The front bearings of a 24,000 rpm spindle need a seat that keeps them true to the motor. The datum is the front face of the aluminium cooling jacket; positive is backwards.

Two angular contact bearings, 47 outside and 12 wide, with an 8 mm spacer between them, occupy -15 to 17. Their outer rings may be touched only outside 41 mm diameter. They carry 157 N radially and 314 N of thrust backwards. The front cap, with an M58 x 1 internal thread that ends in a face at -7.5, must press on the front ring, so the stack has to stand 0.5 mm proud.

The jacket has a 61 mm pilot bore and eight M3 threads on radius 33.5. Round it is a 75 mm bore. A 33.4 mm rotor must pass through from the front. Live winding begins at 35; keep 3 mm away. The housing runs warm. 200 a year.

Bearing rings are steel, and a steel seat grows with them, so the fit holds when the spindle is warm. I use 42CrMo4, turned, with the bearing bore and the locating spigot ground in one holding to keep them concentric.

The 47 mm bore is 31.5 deep for a 32 mm stack, which leaves the 0.5 mm for the cap to clamp. At its rear a lip 4 mm thick takes the 314 N thrust. The lip's 41 mm bore touches only the outer ring and lets the rotor through.

A flange 74.9 across and 7 thick bears on the jacket, and a 60.98 mm spigot, 6 long, centres it. Eight counterbored holes sink the M3 heads, so that the cap can close over them. The M58 x 1 thread for the cap lies ahead of the flange. The housing ends 14 mm from the winding.

The part in build123d (millimetres):

```python
"""Front bearing housing, its axis along Z, with its front face at z = 0 and +Z backwards.

The jacket's front face, the brief's datum, lies at z = 14.5.
Stations (..._X) count along the spindle from another zero, which puts that face at -92.
"""

import math
from build123d import *

EDGE, LEAD = 0.3, 0.5  # broken edge, lead-in chamfer
SLIP = 0.04
RELIEF_W = 1.5
RELIEF_DEEP = 1.4
CLEAR = {3: 3.4, 4: 4.5}
COUNTERBORE = {3: (6, 3.3), 4: (7.5, 4.3)}  # diameter, depth
BODY_D = 80
FRONT_BEARING = (25, 47, 12)
FRONT_BEARING_X = -107
SPACER_L = 8  # the front pair is sold matched, with its preload ground in: both spacers are ground together, equal within 0.002, until the stack has its drawn length
FRONT_STACK_L = 2 * FRONT_BEARING[2] + SPACER_L
OUTER_LAND = 41
JACKET_D = 75
JACKET_X = -92
FRONT_PILOT_D = 61
HOUSING_SCREWS, HOUSING_SCREW_R = 8, 33.5
NOSE_THREAD, FLANGE_T, FRONT_SPIGOT_L, BARREL_D, LIP_L = 58, 7, 6, 56, 4
PROUD = 0.5  # the outer rings stand proud of the housing, so that the nose cap clamps them
HOUSING_X = FRONT_BEARING_X + PROUD
FLANGE_Z, BORE_END_Z = JACKET_X - FLANGE_T - HOUSING_X, FRONT_STACK_L - PROUD
HOUSING_L = BORE_END_Z + LIP_L
HOUSING_OUT = [(NOSE_THREAD, 0, 0.7), (NOSE_THREAD, FLANGE_Z), (JACKET_D - 0.1, FLANGE_Z, EDGE), (JACKET_D - 0.1, FLANGE_Z + FLANGE_T, EDGE),
               (FRONT_PILOT_D - SLIP / 2, FLANGE_Z + FLANGE_T), (FRONT_PILOT_D - SLIP / 2, FLANGE_Z + FLANGE_T + FRONT_SPIGOT_L, LEAD),
               (BARREL_D, FLANGE_Z + FLANGE_T + FRONT_SPIGOT_L), (BARREL_D, HOUSING_L, LEAD)]
HOUSING_IN = [(FRONT_BEARING[1], 0, LEAD), (FRONT_BEARING[1], BORE_END_Z), (OUTER_LAND, BORE_END_Z, EDGE), (OUTER_LAND, HOUSING_L, EDGE)]
HOUSING_RELIEF = (NOSE_THREAD - RELIEF_DEEP, FLANGE_Z - RELIEF_W, RELIEF_W)
UP = (Align.CENTER, Align.CENTER, Align.MIN)


def polar(radius, angle):
    return radius * math.cos(math.radians(angle)), radius * math.sin(math.radians(angle))


def spaced(count, first=0):
    return [first + 360 * k / count for k in range(count)]


def spots(radius, angles, z=0):
    return [(*polar(radius, a), z) for a in angles]


def contour(outside, inside):
    """The half section (radius, z) between two outlines, with its corners chamfered."""
    corners = [(c[0] / 2, c[1], c[2] if len(c) > 2 else 0) for c in outside + inside[::-1]]
    points = []
    for before, (r, z, size), after in zip(corners[-1:] + corners, corners, corners[1:] + corners[:1]):
        for other in (before, after) if size else ():
            share = size / math.dist((r, z), other[:2])
            points.append((r + (other[0] - r) * share, z + (other[1] - z) * share))
        if not size:
            points.append((r, z))
    return points


def half_section(outside, inside):
    with BuildSketch(Plane.XZ, mode=Mode.PRIVATE) as sketch:
        Polygon(*contour(outside, inside), align=None)
    return sketch.sketch


def groove(bottom, z, width, toward):
    """The section of a groove, from its bottom diameter to the diameter toward which it is open."""
    return half_section([(max(bottom, toward), z), (max(bottom, toward), z + width)], [(min(bottom, toward), z), (min(bottom, toward), z + width)])


HOUSING_SCREW_ANGLES = spaced(HOUSING_SCREWS, 22.5)

with BuildPart() as housing:
    revolve(half_section(HOUSING_OUT, HOUSING_IN), Axis.Z)
    revolve(groove(*HOUSING_RELIEF, BODY_D), Axis.Z, mode=Mode.SUBTRACT)
    with Locations(*spots(HOUSING_SCREW_R, HOUSING_SCREW_ANGLES, FLANGE_Z)):
        Cylinder(CLEAR[3] / 2, FLANGE_T, align=UP, mode=Mode.SUBTRACT)
        Cylinder(COUNTERBORE[3][0] / 2, COUNTERBORE[3][1], align=UP, mode=Mode.SUBTRACT)

result = housing.part
```
